The open top of a tall sheet-metal window frame needs a tie between its two sides, which are 241.6 mm apart inside and reach 10 mm back from the frame's front face. Glass panes must still slide out upward in front of the tie, in a channel whose rear strips end 8.6 mm behind that face, and two fixed 4.2 mm screw tips point down from above, 80 mm to either side of the middle and 16 mm back, to steady the frame while it can still be lifted 5.8 mm by hand. A heater wall stands 37 mm behind the face, the place is very hot, and 120 ties are needed a year.

The screws must locate the frame without holding it down, so the tie has plain 4.5 mm holes that slide on their tips.

It is a flat strip of 1.2 mm 304, 241.6 mm long, to be welded between the frame's sides, which it meets over only 1.4 mm each. That alone would be too little where hands hold the frame. With its panes it weighs about 3.5 kg, and 17 N at each end, 7 mm behind the weld, would twist a weld of 1.4 x 1.2 mm with about 270 MPa, while 304 yields in shear at about 120 MPa. So the tie's front edge is also welded to the channel's rear strips, through its full thickness, over their full width of 8 mm at each end and clear of the panes' way; the same pull then bends that weld with only about 70 MPa. The welds are flush on top, so that the frame keeps its 5.8 mm of lift. Its front edge lies 8.6 mm back, against the channel's rear strips, and leaves the panes' way open. Its rear edge lies 24 mm back. That puts the holes near the middle of its 15.4 mm width, with over 5 mm of metal on each side, and keeps it 13 mm off the heater wall. The rear corners are rounded to 3 mm, because hands hold the frame here when it is off. A laser cuts it complete.

The model, in build123d:

```python
"""Frame tie."""

import math
from build123d import *

CLEAR = {3: 3.4, 4: 4.5, 5: 5.5, 6: 6.6, 8: 9, 10: 10.5, 12: 13.5}  # clearance holes
THIN = 1.2
FRAME_HALF = 122
PANE_T = 6
FRAME_FLANGE = 24
FRAME_SCREWS = [(-80, 16), (80, 16)]
CUT = Mode.SUBTRACT


def sin(degrees):
    return math.sin(math.radians(degrees))


def tan(degrees):
    return math.tan(math.radians(degrees))


def outline(*corners):
    """A closed sketch through corners (u, v) or (u, v, radius)."""
    points, ends = [Vector(*c[:2]) for c in corners], []
    for k, corner in enumerate(corners):
        here, radius = points[k], corner[2] if len(corner) > 2 else 0
        back, on = (points[k - 1] - here).normalized(), (points[(k + 1) % len(points)] - here).normalized()
        half = back.get_angle(on) / 2
        reach, bulge = radius / tan(half), radius / sin(half) - radius
        ends.append([here + back * reach, here + (back + on).normalized() * bulge, here + on * reach] if radius else [here])
    edges = []
    for this, following in zip(ends, ends[1:] + ends[:1]):
        if len(this) == 3:
            edges.append(Edge.make_three_point_arc(*this))
        if (following[0] - this[-1]).length > 1e-6:
            edges.append(Edge.make_line(this[-1], following[0]))
    return Face(Wire(edges))


def circle(d, u=0, v=0):
    return Face(Wire.make_circle(d / 2, Plane((u, v, 0))))


def pad(sketch, axis, start, end, mode=Mode.ADD, at=Location()):
    """Extrudes sketches along x (drawn in y, z), y (drawn in x, z) or z (drawn in x, y)."""
    low, high = sorted((start, end))
    plane = {"x": Plane.YZ.offset(low), "y": Plane.XZ.offset(-high), "z": Plane.XY.offset(low)}[axis]
    plane = Plane(at * plane.location)
    faces = sketch if isinstance(sketch, list) else [sketch]
    extrude([plane * face for face in faces], amount=high - low, dir=plane.z_dir, mode=mode)


def holes(d, places, axis, start, end, at=Location()):
    pad([circle(d, *place) for place in places], axis, start, end, CUT, at)


GLAZING_Y = THIN + PANE_T + 0.2

half = FRAME_HALF - THIN
with BuildPart() as part:  # welded by its ends to the frame's sides, and by its front edge to the channel's rear strips
    pad(outline((-half, GLAZING_Y + THIN), (half, GLAZING_Y + THIN), (half, FRAME_FLANGE, 3), (-half, FRAME_FLANGE, 3)), "z", -THIN, 0)
    holes(CLEAR[4], FRAME_SCREWS, "z", -THIN, 0)

result = part.part
```
